Eight of these hold two 2 mm laminate plates 20 mm apart in a quadcopter frame, so the yearly need is 2,400. An M3 screw enters each end by 5.8 to 6.8 mm and pulls with about 1,330 N, pressing the end against the laminate. Two of them stand with their axes 21 mm apart, and a 14 mm camera lens must swing between them with at least 0.5 mm to spare on each side. On two others a plastic antenna holder slides on by hand and has to stay put by friction. They are also started on their screws by finger. Every gram counts in flight, and the frame crashes often.

Clamping force on a small end face sets the proportions. At 5 mm across, two posts on 21 mm centres leave 16 mm for the lens. The end chamfer is only 0.15 mm and the thread's countersink 3.2 mm, which keeps 9.3 mm² of face. The screw then presses at 1,330/9.3 = 143 MPa: about half the yield of aluminium 6061-T6, though soft laminate will bed in.

Aluminium makes each post 0.7 g; steel would be 2 g. Posts are turned from drawn rod, 20 mm long, and tapped M3 for 8 mm from each end, more than the longest screw reaches. A narrower 2.5 mm bore joins the threads. A diamond knurl, 0.15 mm deep, gives fingers and the antenna holder something to grip. It stops 1 mm from each end, so the bearing faces stay whole. The posts are anodised red.

CAD program (FreeCAD, mm):

```python
"""Standoff."""

import math
import FreeCAD as App
import Part
from FreeCAD import Vector

M3 = 3
M3_CORE = 2.5
POST_D, POST_L, POST_CHAMFER = 5, 20, 0.15  # small chamfers leave 9 mm2 of end face to bear on the laminate
POST_PLAIN = 1  # at each end; between them a diamond knurl, for the fingers and the antenna holder's jaws
KNURL_PITCH, KNURL_DEPTH, KNURL_ANGLE = 1.6, 0.15, 30
KNURL_STARTS = (7, 25)  # angle of the first right-hand and left-hand groove, half a tooth apart
POST_THREAD_L, POST_MOUTH = 8, 3.2  # thread from each end, and its countersink

teeth, knurled = round(math.pi * POST_D / KNURL_PITCH), POST_L - 2 * POST_PLAIN
twist = math.degrees(knurled * math.tan(math.radians(KNURL_ANGLE)) / (POST_D / 2))

post = Part.makeCylinder(POST_D / 2, POST_L)
post = post.makeChamfer(POST_CHAMFER, [e for e in post.Edges if isinstance(e.Curve, Part.Circle)])
for z, direction in ((POST_L, Vector(0, 0, -1)), (0, Vector(0, 0, 1))):
    end = Vector(0, 0, z)
    post = post.cut(Part.makeCylinder(M3 / 2, POST_THREAD_L, end, direction))
    # 90 degree countersink
    post = post.cut(Part.makeCone(POST_MOUTH / 2, 0, POST_MOUTH / 2, end, direction))
post = post.cut(Part.makeCylinder(M3_CORE / 2, POST_L))

# Vee grooves of each hand
r = POST_D / 2
profile = Part.makePolygon([
    Vector(r + KNURL_DEPTH, 0, POST_PLAIN),
    Vector(r, KNURL_DEPTH, POST_PLAIN),
    Vector(r - KNURL_DEPTH, 0, POST_PLAIN),
    Vector(r, -KNURL_DEPTH, POST_PLAIN),
    Vector(r + KNURL_DEPTH, 0, POST_PLAIN),
])
spine = Part.Wire(Part.makeLine(Vector(0, 0, POST_PLAIN), Vector(0, 0, POST_PLAIN + knurled)))
for hand, start in zip((1, -1), KNURL_STARTS):
    helix = Part.makeHelix(knurled * 360 / twist, knurled, 1, 0, hand < 0)
    helix.translate(Vector(0, 0, POST_PLAIN))
    sweep = Part.BRepOffsetAPI.MakePipeShell(spine)
    sweep.setAuxiliarySpine(helix, True, 0)
    sweep.add(profile)
    sweep.build()
    sweep.makeSolid()
    groove = sweep.shape()
    post = post.cut([groove.rotated(Vector(0, 0, 0), Vector(0, 0, 1), start + i * 360 / teeth)
                     for i in range(teeth)])

result = post
Part.show(result)
```
